Each of a drone's four rotors has two blades that fold for packing. This part carries them under the motor. 400 a year. Datum: rotor axis, at the motor's flat face.

- The motor's face has four M3 threads at (±5.5, ±9.5) and a 10 mm centring nose, 4 mm long.
- Each blade turns on a 5 mm shoulder screw, 20 mm from the axis. Its root is 8 mm thick. Its eye ends 10 mm behind the pivot's centre, but the eye's rounded corners reach 10.36 mm from it, and its flanks lie 10.5 mm from the pivot's centre.
- Root, washers and springs stack to 10.5 mm. A separate 2.5 mm plate closes the stack from below and holds the screws' other ends.
- Blades swing 90° each way, and must stop there.
- At 3,400 rpm each blade pulls 1.1 kN outward and lifts 30 N, 250 mm from the axis.
- Outdoor use.

Both pivots must sit true to the motor's nose, or the rotor shakes. One milled piece of 6061 with three reamed holes gives that.

It is a 7 mm thick wing, 56 mm long, with a block below it. The block is 10.5 mm high, exactly the blades' stack, so the closing plate lands on it and the springs get their set squeeze. It is 19 mm long, so its faces stand 10.5 mm from the pivots. The eye's corners turn past with only 0.14 mm to spare, so a blade moulded fuller than that there will rub. The blade's flank lands on the block at 90°. No separate stop is needed.

The wing takes about half of each blade's pull: 0.55 kN on 5 x 7 mm is 16 MPa. Lift matters more. 30 N × 230 mm at the pivot's section, 20.7 mm wide less the hole, gives 54 MPa if the plate helps nothing. The wing narrows toward its ends, where less metal is needed.

The part in build123d (millimetres):

```python
"""Hub. The blades turn under its wings; its centre block stops their fold.
z = 0 is the wings' underside; the motor's flat face lies on their top, at z = 7."""

from collections import namedtuple
from build123d import *

PITCH = {2: 0.4, 2.5: 0.45, 3: 0.5, 4: 0.7, 6.35: 0.706, 7: 0.75, 12: 1}
CLEAR = {2: 2.4, 2.5: 2.9, 3: 3.4, 4: 4.5}
SHAFT_NOSE = 10
HUB = (56, 27, 7)
HUB_BLOCK = (19, 27, 10.5)
PIVOT_R = 20
HUB_SCREWS = [(x, y) for x in (-5.5, 5.5) for y in (-9.5, 9.5)]  # four M3 on a 22 mm circle
BLADE_PIN = 5
DOWN = (Align.CENTER, Align.CENTER, Align.MAX)
Z = Vector(0, 0, 1)
Bore = namedtuple("Bore", "at along d depth kind", defaults=["through"])  # through, blind, ream, tap, blind tap


def outline(corners, plane=Plane.XY):
    """A polygon; a third number at a corner is its radius."""
    with BuildSketch() as sketch:
        with BuildLine():
            Polyline(*[c[:2] for c in corners], close=True)
        make_face()
        for corner in corners:
            if len(corner) > 2 and corner[2]:
                fillet(sketch.vertices().sort_by_distance((*corner[:2], 0))[0], corner[2])
    face = sketch.face()
    return plane * (face if face.normal_at().Z > 0 else -face)


def both_sides(half):
    return [*half, *[(-c[0], *c[1:]) for c in reversed(half)]]


def slab(corners, low, high, mode=Mode.ADD, plane=Plane.XY):
    extrude(outline(corners, plane.offset(low)), high - low, dir=plane.z_dir, mode=mode)


def drill(bores):
    """Cuts holes; threads are plain at the major diameter, and a blind one has its core hole beyond."""
    cuts = [Solid.make_cylinder(b.d / 2, b.depth, Plane(b.at, z_dir=b.along)) for b in bores]
    cores = [Solid.make_cylinder(core(b.d) / 2, b.depth + 3 * PITCH[b.d], Plane(b.at, z_dir=b.along)) for b in bores if b.kind == "blind tap"]
    for tools in filter(None, (cuts, cores)):
        add(tools, mode=Mode.SUBTRACT)


def core(d):
    return {2: 1.6, 2.5: 2.05, 3: 2.5, 4: 3.3}[d]


PIVOTS = [(-PIVOT_R, 0), (PIVOT_R, 0)]
HUB_HOLES = [
    Bore((0, 0, -HUB_BLOCK[2]), Z, SHAFT_NOSE, HUB_BLOCK[2] + HUB[2], "ream"),
    *[Bore((x, y, -HUB_BLOCK[2]), Z, CLEAR[3], HUB_BLOCK[2] + HUB[2]) for x, y in HUB_SCREWS],
    *[Bore((x, y, 0), Z, BLADE_PIN, HUB[2], "ream") for x, y in PIVOTS],
]


def hub_plan():
    length, width, _ = HUB
    side = [(HUB_BLOCK[0] / 2 + 3, -width / 2, 8), (length / 2, -7, 6), (length / 2, 7, 6), (HUB_BLOCK[0] / 2 + 3, width / 2, 8)]
    return both_sides(side)


with BuildPart() as hub:
    slab(hub_plan(), 0, HUB[2])
    Box(*HUB_BLOCK, align=DOWN)
    drill(HUB_HOLES)

result = hub.part
```
